- 200,000 a year, made in a press shop.
- This part closes the mouth of an empty drive bay against radio noise and lets cooling air through. No opening may exceed 5 mm, and no gap between contacts 7 mm.
- Datum: the rear face of the plastic bezel that carries it, at the bezel's centre.
- The bezel's neck is 75.2 x 14.7 mm and runs 7.3 mm forward to a step up to 76 x 15.5 mm. Its rear edges have a 0.7 mm chamfer. A pocket in its top, 4.6 mm wide, 1.4 mm long and 0.6 mm deep, is centred 2.4 mm to the right and 5.2 mm forward.
- Two latch prongs leave the neck's left side through 2.7 mm slots, 2.8 mm above and below centre.
- A plastic tub clamps the part from behind. Its three studs, 3.8 mm across their root radii, stand at x = -33, 6.5 and 33.7. Its front wall has 33 hexagonal vents of 3.2 mm across flats, which the part's openings must meet. They stand 4.5 mm apart in three rows 3.9 mm apart. The middle row starts at x = -25 and the other two at x = -22.75; each row leaves out its eighth place.
- The bay's metal walls are 0.35 to 0.65 mm further apart than the bezel's outside. The filler slides in by hand, and contact drag may take 20 N.

Walls that vary by 0.3 mm need springs, so web and contacts are one stamping of stainless spring steel 301. A progressive die pierces, slots and bends it.

Fifteen fingers on top and three on the right stand 0.8 mm proud of the bezel. Low lands underneath and on the left stand 0.15 mm proud and carry the reaction. The left side has three separate lands, which leave the prongs free.

The sheet is 0.05 mm thick. Each finger should press with 0.7 to 1.5 N, an estimate to be tested. Drag is then up to 2 x 18 x 1.5 x 0.31 = 17 N at a friction of 0.31. Dry steel on steel can rub harder, so this is to be tested too. Double the thickness would press eight times as hard.

The finger tips point forward and lie below the bezel's step, so they cannot snag as the filler goes in. A 0.9 mm strip joins the top ones. A hooked centre tab clips into the pocket and holds the part until it is clamped; the contact gap there is 6.0 mm.

The web has 33 hexagons of 3.2 mm across flats, and 4 mm holes for the studs.

The model, in FreeCAD:

```python
"""EMI shield.

Origin: centre of the web's rear face, 0.05 mm behind the bezel's rear face.
Seen from the front, x points right and y up; z points forward.
"""

import math

import FreeCAD as App
import Part
from FreeCAD import Vector

SHEET = 0.05  # finger stock, thin enough to spring back and to slide in by hand
WIDTH = 76
HEIGHT = 15.5
STEP = 0.4
NECK_X, NECK_Z = WIDTH / 2 - STEP, HEIGHT / 2 - STEP
STUD_X = (-33, 6.5, 33.7)
HEX_AF, HEX_PITCH, HEX_ROW, HEX_X = 3.2, 4.5, 3.9, -25
HEXES = [(HEX_X + i * HEX_PITCH, 0) for i in range(12) if i != 7]
HEXES += [(HEX_X + (i + 0.5) * HEX_PITCH, z) for i in range(12) if i != 7 for z in (-HEX_ROW, HEX_ROW)]
BEND_R = 0.4
FINGER = [(65, BEND_R, 2.1), (43, 1.5, 2.7), (-18, BEND_R, 0.3)]
CLIP = [(90, BEND_R, 4.2), (90, BEND_R, 0.2)]
LAND = [(65, BEND_R, 0.83), (25, BEND_R, 2.6), (25, BEND_R, 1.2)]
HALF_W, HALF_H, WEB_HOLE = 37.2, 6.6, 4
FINGER_PITCH, SLOT_W, TIP_STRIP = 4.85, 1.1, 0.9
ROOT_STRIP = 0.4  # the slots stop short of the root bend
TOP_SLOTS = [k * FINGER_PITCH for k in range(-7, 8) if k not in (0, 1)]
TONGUE_W = 2.5  # three contacts at each end, beside the prongs' slots
TONGUES = [(-HALF_H, TONGUE_W - HALF_H), (-TONGUE_W / 2, TONGUE_W / 2), (HALF_H - TONGUE_W, HALF_H)]
ROOT_DROP = 0.25  # the root bends lie low, so that the bay's edge meets the flanks
ROOT_X, ROOT_Z = NECK_X - ROOT_DROP, NECK_Z - ROOT_DROP
FLANGES = [
    (90, NECK_Z + SHEET / 2 - BEND_R, (SLOT_W / 2, FINGER_PITCH - SLOT_W / 2), CLIP),
    (90, ROOT_Z, (-HALF_W, -SLOT_W / 2), FINGER),
    (90, ROOT_Z, (FINGER_PITCH + SLOT_W / 2, HALF_W), FINGER),
    (270, ROOT_Z, (-HALF_W, HALF_W), LAND),
    *[(0, ROOT_X, ends, FINGER) for ends in TONGUES],
    *[(180, ROOT_X, ends, LAND) for ends in TONGUES],
]


def make_flange(way, root, ends, run):
    """One flange of the shield, whose web lies in the XY plane; it is bent toward +z."""
    # Middle line as (x, z, heading): start, root, then middle of bend, end of bend, end of straight
    x, z, heading = root, SHEET / 2, 0.0
    middle = [(HALF_H if way % 180 else HALF_W, z, heading), (x, z, heading)]
    for angle, radius, straight in run:
        turn = math.radians(angle)
        r = math.copysign(radius + SHEET / 2, angle)
        cx, cz = x - r * math.sin(heading), z + r * math.cos(heading)
        for h in (heading + turn / 2, heading + turn):
            x, z = cx + r * math.sin(h), cz - r * math.cos(h)
            middle.append((x, z, h))
        heading += turn
        x, z = x + straight * math.cos(heading), z + straight * math.sin(heading)
        middle.append((x, z, heading))

    # The two faces of the sheet, half its thickness to each side
    outer, inner = [
        [Vector(px - d * math.sin(h), -ends[0], pz + d * math.cos(h)) for px, pz, h in middle]
        for d in (-SHEET / 2, SHEET / 2)
    ]
    profile = [Part.LineSegment(outer[0], outer[1])]
    for i in range(2, len(middle), 3):
        profile.append(Part.Arc(outer[i - 1], outer[i], outer[i + 1]))
        profile.append(Part.LineSegment(outer[i + 1], outer[i + 2]))
    profile.append(Part.LineSegment(outer[-1], inner[-1]))
    for i in range(len(middle) - 3, 1, -3):
        profile.append(Part.LineSegment(inner[i + 2], inner[i + 1]))
        profile.append(Part.Arc(inner[i + 1], inner[i], inner[i - 1]))
    profile.append(Part.LineSegment(inner[1], inner[0]))
    profile.append(Part.LineSegment(inner[0], outer[0]))
    wire = Part.Wire([curve.toShape() for curve in profile])
    flange = Part.Face(wire).extrude(Vector(0, ends[0] - ends[1], 0))
    return flange.rotated(Vector(0, 0, 0), Vector(0, 0, 1), way)


shield = Part.makeBox(2 * HALF_W, 2 * HALF_H, SHEET, Vector(-HALF_W, -HALF_H, 0))
holes = [Part.makeCylinder(WEB_HOLE / 2, SHEET, Vector(x, 0, 0)) for x in STUD_X]
hex_r = HEX_AF / 2 / math.cos(math.pi / 6)
corners = [
    Vector(hex_r * math.cos(math.radians(a)), hex_r * math.sin(math.radians(a)), 0)
    for a in range(30, 390, 60)
]
cell = Part.Face(Part.makePolygon(corners + corners[:1])).extrude(Vector(0, 0, SHEET))
holes += [cell.translated(Vector(x, y, 0)) for x, y in HEXES]
shield = shield.cut(holes)
shield = shield.multiFuse([make_flange(*flange) for flange in FLANGES])

# Slots between the top fingers; strips join their roots and their tips
top = max(vertex.Z for vertex in shield.Vertexes)
slots = [
    Part.makeBox(SLOT_W, HALF_H, top - ROOT_STRIP - TIP_STRIP, Vector(x - SLOT_W / 2, HALF_H, ROOT_STRIP))
    for x in TOP_SLOTS
]
result = shield.cut(slots).removeSplitter()
Part.show(result)
```
